A counterbalance cylinder hangs on one side of a robot's column, on a pin held at one end only. The datum is the face of the column's boss.

- Column: 50 mm bore, 85 mm deep, with a hole at its end for an M16 screw from behind.
- Spherical bearing of the cylinder: 50 mm bore, 28 mm wide, centred 50 mm outside the boss.
- A cap outside the bearing holds its inner ring by three M8 screws on a 32 mm circle.
- Load square to the pin at the bearing's centre: 39 kN in slow service, 73 kN at the cylinder's pressure limit.
- The cylinder swings slightly; the pin stays still.
- It can be taken out for service.
- 300 a year.

The overhang sets the stress. At the boss face the moment is 73 kN × 50 mm = 3.65 kN m, and on a 50 mm shank that gives 32M / πd³ = 297 MPa. In slow service it is 159 MPa. Quenched and tempered 42CrMo4 takes both, so the pin is turned from that bar and blackened.

The shank is 84 mm long with 0.04 mm of play, so it slides out again. A 60 mm collar, 36 mm long, does two jobs: the M16 screw pulls it against the boss, and its other end sets the bearing 50 mm out.

The bearing's seat is 27.5 mm long, half a millimetre less than the ring. The cap therefore clamps the ring against the collar and never bottoms on the pin. The M8 threads are 19 mm deep and the M16 thread 27 mm.

CAD program (OpenSCAD, mm):

```openscad
// Pivot pin.

$fn = 96;

SLIP = 0.04;
LEAD = 1;
POINT_ANGLE = 118;
B22210_BORE = 50;
B22210_WIDTH = 28;
PIVOT_Y = -195;
PIVOT_DEPTH = 85;
BALANCER_Y = -245;
CAP_BOLTS = 3;
CAP_BOLTS_PCD = 32;
CAP_BOLTS_START = 90;
PIVOT_COLLAR_D = 60;
PIVOT_COLLAR_L = PIVOT_Y - BALANCER_Y - B22210_WIDTH / 2;
PIVOT_START = 1 - PIVOT_DEPTH;
PIVOT_END = PIVOT_COLLAR_L + B22210_WIDTH - 0.5;
eps = 0.01;

// A shaft step from start to end, with its outer edges chamfered.
module step(d, start, end, low = 0, high = 0) {
    r = d / 2;
    rotate_extrude()
        polygon([
            [0, start], [r - low, start], [r, start + low],
            [r, end - high], [r - high, end], [0, end]
        ]);
}

// A tapped hole down from z = 0, with the drill's run-out and point below the thread.
module tapped(d, pitch, depth) {
    drill_r = round((d - pitch + 0.01) * 10) / 20;
    drill_depth = depth + 2 * pitch;
    point = drill_r / tan(POINT_ANGLE / 2);
    rotate_extrude()
        polygon([
            [0, 1], [d / 2, 1], [d / 2, -depth], [drill_r, -depth],
            [drill_r, -drill_depth], [0, -drill_depth - point]
        ]);
}

difference() {
    union() {
        step(B22210_BORE - SLIP, PIVOT_START, eps, low = LEAD);
        step(PIVOT_COLLAR_D, 0, PIVOT_COLLAR_L, low = LEAD, high = LEAD);
        step(B22210_BORE, PIVOT_COLLAR_L - eps, PIVOT_END, high = LEAD);
    }

    for (k = [0 : CAP_BOLTS - 1])
        rotate([0, 0, CAP_BOLTS_START + 360 * k / CAP_BOLTS])
            translate([CAP_BOLTS_PCD / 2, 0, PIVOT_END])
                tapped(8, 1.25, 19);

    translate([0, 0, PIVOT_START])
        rotate([180, 0, 0])
            tapped(16, 2, 27);
}
```
